A hydraulic ram moves 13 mm forward and back inside a barrel. This part shows its position to two limit switches outside. Axial positions are from the front edge of the ram's collar at rest, rearward positive.

- Collar: a flat 26 mm from the ram axis, 16 long, with two M4 threads 9 mm apart across the axis, at +11.
- A stop sleeve meets the collar's front edge at full stroke.
- Barrel slot: 19 mm wide, from −16 to +16.5.
- A fixed plate lies 55 to 58 mm from the axis. It is fitted last, over this part, through a window from −16 to +8 and from 13 below to 19 above the axis.
- Switch plungers: 8 mm across, 66.75 from the axis and 12.5 above it. Free tips stand at −11.7 and +1.7, facing each other. Each must go in about 0.8 mm at its end of the stroke.
- Oil mist. 3,000 a year.

One bent strip does the job: a foot on the ram and a blade out to the switches. I laser cut it from 2 mm S355, bend it once at 2 mm inside radius and zinc plate it against the mist.

The blade's front face sits 0.5 mm behind the collar's edge, so it never meets the stop sleeve. With 2 mm of thickness it then presses each switch 0.8 mm. It is 18 mm wide, 0.5 mm clear of the slot on each side.

The plungers stand off-centre, so the blade's end widens into a paddle reaching 17 mm above the axis. That covers the plunger and still passes the plate's window. The paddle starts 60 mm from the axis, 2 mm outside the plate. The screw holes lie 10.5 mm from the blade's face, clear of the bend.

CAD program (CadQuery, mm):

```python
"""Flag. The blade lies on z = 0 and the foot on x = 0.

z runs rearward from 0.5 behind the collar's front edge, x outward from the collar's flat, y up from the ram axis.
"""

import cadquery as cq

FLAG_T, FLAG_R, FLAG_W, FLAG_FOOT, FLAG_L, FLAG_CORNER = 2, 2, 18, 15.5, 47, 3
PADDLE_L, PADDLE_TOP = 13, 17
FLAG_HOLE_AT, FLAG_HOLE_PITCH, M4_HOLE = 10.5, 9, 4.5

half = FLAG_W / 2
flag = (
    cq.Workplane("XZ")
    .polyline([
        (0, 0),
        (FLAG_L, 0),
        (FLAG_L, FLAG_T),
        (FLAG_T, FLAG_T),
        (FLAG_T, FLAG_FOOT),
        (0, FLAG_FOOT),
    ])
    .close()
    .extrude(half, both=True)
)
for at, radius in ((FLAG_T, FLAG_R), (0, FLAG_R + FLAG_T)):
    flag = flag.edges("|Y").edges(cq.selectors.NearestToPointSelector((at, 0, at))).fillet(radius)

paddle = (
    cq.Workplane("XY", origin=(FLAG_L - PADDLE_L, 0, 0))
    .box(PADDLE_L, PADDLE_TOP, FLAG_T, centered=False)
)
flag = flag.union(paddle)
flag = flag.edges("|Z").filter(lambda e: e.Center().x > FLAG_L / 2).fillet(FLAG_CORNER)
flag = flag.faces(">Z").edges("|X").fillet(FLAG_CORNER)

holes = (
    cq.Workplane("YZ", origin=(0, 0, FLAG_HOLE_AT))
    .rarray(FLAG_HOLE_PITCH, 1, 2, 1)
    .circle(M4_HOLE / 2)
    .extrude(FLAG_T)
)

result = flag.cut(holes)
```
